In the lifting column of a slide stainer, two upright hook plates must be joined to the small ball-guide block that runs up and down. With the centre of the block's mounting face as datum, the block is 20 mm wide and 29 mm high with four M3 threads 7.5 mm to each side and 5 mm above and below; the hook plates, 3.04 mm thick, stand parallel, their inner faces 11 mm to each side, and each has two 3.4 mm holes 3.75 mm out from the block's face, 12 mm above and below centre. The hooks and a full rack weigh about 7 N and hang 66 mm out from the block's face, the lift can push the plates up with 47 N, 31 mm behind that face, when the block meets its top stop, the column moves among solvent vapours, and 200 of these joining parts are needed a year.

The guide block has threads only in its face, while the hook plates stand at right angles to it. A small plate bridges the two: screws pass through it into the block, and the hook plates screw onto its side edges.

It is 22 mm wide to fill the space between the plates, so they are clamped without bending. At 7.5 mm thick it has 2.25 mm of metal on each side of the M3 threads in its edges, and an M3 x 10 screw still reaches 2.5 mm into the guide block.

The edge threads run 8.2 mm deep, across the lines of the block's screws. So they sit 12 mm from the centre, beyond the block's screws at 5 mm, and the plate is 31 mm high to hold them. That spacing also carries the tipping load at the top stop: (47 x 34.8 + 7 x 62) / 24 = 86 N, shared by two plates, is 43 N a screw.

The part is milled from 6061, light for something that is lifted at every stroke, and anodised.

The part in FreeCAD (millimetres):

```python
"""Z carriage, drawn at its place in the stainer: the centre of the guide block's mounting face is at (706, 84, 421), -X points out from the block and +Z up."""

import FreeCAD as App
import Part
from FreeCAD import Vector

HEAVY = 3.04
PITCH_X, PITCH_Y = 98, 120
COLS, ROWS = [150 + PITCH_X * i for i in range(7)], [84 + PITCH_Y * j for j in range(4)]
AX = COLS[5]
AY = ROWS[0]
SPINE = AX + 76
Z_BLOCK = 421
HOOK_HALF = 11
GUIDES = {"Z": (9, 6.5, 20, 29, 10, 2, 10, 15)}
X, Y = Vector(1, 0, 0), Vector(0, 1, 0)


def both(middle, half):
    return middle - half, middle + half


CLEARANCE, PITCH = {3: 3.4}, {3: 0.5}

top, _, along, across = GUIDES["Z"][4:]
d, length = 3, 10
depth = length + 2.5 * PITCH[d]

body = Part.makeBox(7.5, 2 * HOOK_HALF, 31, Vector(SPINE - 17.5, AY - HOOK_HALF, Z_BLOCK - 15.5))

# Clearance holes and threads of the screws that meet this piece
cutters = []

# Z carriage
for y in both(AY, across / 2):
    for z in both(Z_BLOCK, along / 2):
        cutters.append(Part.makeCylinder(CLEARANCE[d] / 2, length, Vector(SPINE - top - 7.5, y, z), X))

for z in both(Z_BLOCK, 12):
    # front finger
    cutters.append(Part.makeCylinder(d / 2, depth, Vector(SPINE - 13.75, AY - HOOK_HALF - HEAVY, z), Y))
    # rear finger
    cutters.append(Part.makeCylinder(d / 2, depth, Vector(SPINE - 13.75, AY + HOOK_HALF + HEAVY, z), -Y))

result = body.cut(cutters)
Part.show(result)
```
